The robot's face is an LED display that should glow through a dark blue front and vanish when it is off. This part is that front. Guests, including children, will poke it.

It fills a recess in the head, 208.6 wide and 162.6 high, with 14.3 mm corners, 1.85 mm deep, with a ledge about 8 mm wide behind its edge. The head parts down the middle of this recess into a left and a right half, and for service the right half must slide off sideways from under the panel. Measure heights from the recess's centre. The head is straight across here but curved from top to bottom: taking the line at -12 mm as zero depth, the surface lies 13 mm back at -81, 5 mm back at -68, about 0.7 mm forward at -35, 2 mm back at +53 and 13 mm back at +82. The part must lie flush with it.

The display, 160 x 80, is centred at +6 mm, about 14 mm behind. A range sensor looks out on the centreline at +51 mm. It needs a clear opening of about 12 mm, with nothing in front of it.

50 a year.

The light must come through and a child's finger must not crack it, so the panel is tinted polycarbonate, which is tough and translucent. It curves in one direction only. A 2 mm sheet draped over a simple raised tool takes that shape, and at 50 a year such a tool is cheap.

About 1.8 mm of the sheet is left after forming. With a thin glue line that fills the 1.85 mm recess, so the face lies flush.

The outline is milled after forming to 208 x 162 mm with 14 mm corners, leaving a 0.3 mm seam all round. The ledge supports the edge against a push all round and, on the head's left half, gives the glue its area, so no screws show. No glue goes on the right half, or the head could not be opened.

The sensor gets a plain 12 mm hole at +51 mm, since tinted plastic in front of it would disturb its light. The display's upper edge is at +46 and the hole's lower edge at +45, so the hole takes no more than 1 mm off the picture.

CAD program (OpenSCAD, mm):

```openscad
// Face panel. X forward, Y left, Z up from the counter under the robot's wheel axle.
//
// The recess's centre, height 0 in the brief, is at z = 502; the brief's zero depth is at x = 117.

$fn = 96;

HEAD_LINE = [[6, 406], [60, 404], [93, 412], [112, 434], [117, 490], [115, 555], [104, 584], [71, 597], [18, 611],
             [-45, 618], [-85, 613], [-111, 596], [-121, 562], [-121, 512], [-110, 473], [-87, 442], [-48, 418]];
VISOR_WALL = 1.8;
VISOR_Z = [421, 583];
VISOR_HALF = 104;
VISOR_CORNER = 14;
FRAME_X = [-45, 62, 87];
FACE_WINDOW = [553, 12];  // height, diameter
SPLINE_STEPS = 48;        // facets between two points of the head line

function unit(v) = v / norm(v);

// Unit normals on the left of a closed line of points.
function normals(points) =
    let (n = len(points))
    [for (k = [0 : n - 1])
        let (way = unit(unit(points[k] - points[(k + n - 1) % n]) + unit(points[(k + 1) % n] - points[k])))
        [-way.y, way.x]];

// Distance along the closed line to each point, and back to the first.
function run_lengths(line) =
    let (n = len(line))
    [for (k = 0, s = 0; k <= n; s = s + norm(line[(k + 1) % n] - line[k % n]), k = k + 1) s];

// Slopes of the cubic spline through points p at parameters t, from point k - 1 to the last.
// The slope at k - 1 is g - c * (slope at k); the last slope is end.
function slopes(p, t, end, g, c = 0, k = 1) =
    k == len(p) - 1 ? [g - c * end, end] :
    let (
        a = t[k] - t[k - 1],
        b = t[k + 1] - t[k],
        w = 2 * (a + b) - b * c,
        pull = 3 * (b / a * (p[k] - p[k - 1]) + a / b * (p[k + 1] - p[k])),
        rest = slopes(p, t, end, (pull - b * g) / w, a / w, k + 1)
    )
    concat([g - c * rest[0]], rest);

function spline(p, t, way) =
    let (m = slopes(p, t, way, way))
    [for (k = [0 : len(p) - 2], i = [0 : SPLINE_STEPS - 1])
        let (u = i / SPLINE_STEPS, v = 1 - u, h = t[k + 1] - t[k])
        p[k] * (1 + 2 * u) * v * v + m[k] * h * u * v * v
        + p[k + 1] * (3 - 2 * u) * u * u - m[k + 1] * h * u * u * v];

module head_section(line, inset = 0) {
    n = len(line);
    points = line + inset * normals(line);
    run = run_lengths(line);
    way = (points[1] - points[n - 1]) / (run[1] + run[n] - run[n - 1]);
    polygon(spline(concat(points, [points[0]]), run, way));
}

module head_band(inset, half) {
    rotate([90, 0, 0])
        linear_extrude(2 * half, center = true)
            head_section(HEAD_LINE, inset);
}

module face_prism() {
    translate([FRAME_X[2] + 5, 0, (VISOR_Z[0] + VISOR_Z[1]) / 2])
        rotate([90, 0, 90])
            linear_extrude(40)
                offset(r = VISOR_CORNER)
                    square([2 * (VISOR_HALF - VISOR_CORNER), VISOR_Z[1] - VISOR_Z[0] - 2 * VISOR_CORNER], center = true);
}

module panel() {
    difference() {
        intersection() {
            difference() {
                head_band(0, VISOR_HALF + 5);
                head_band(VISOR_WALL, VISOR_HALF + 10);
            }
            face_prism();
        }
        // the range sensor's window
        translate([FRAME_X[2], 0, FACE_WINDOW[0]])
            rotate([0, 90, 0])
                cylinder(d = FACE_WINDOW[1], h = 130 - FRAME_X[2]);
    }
}

panel();
```
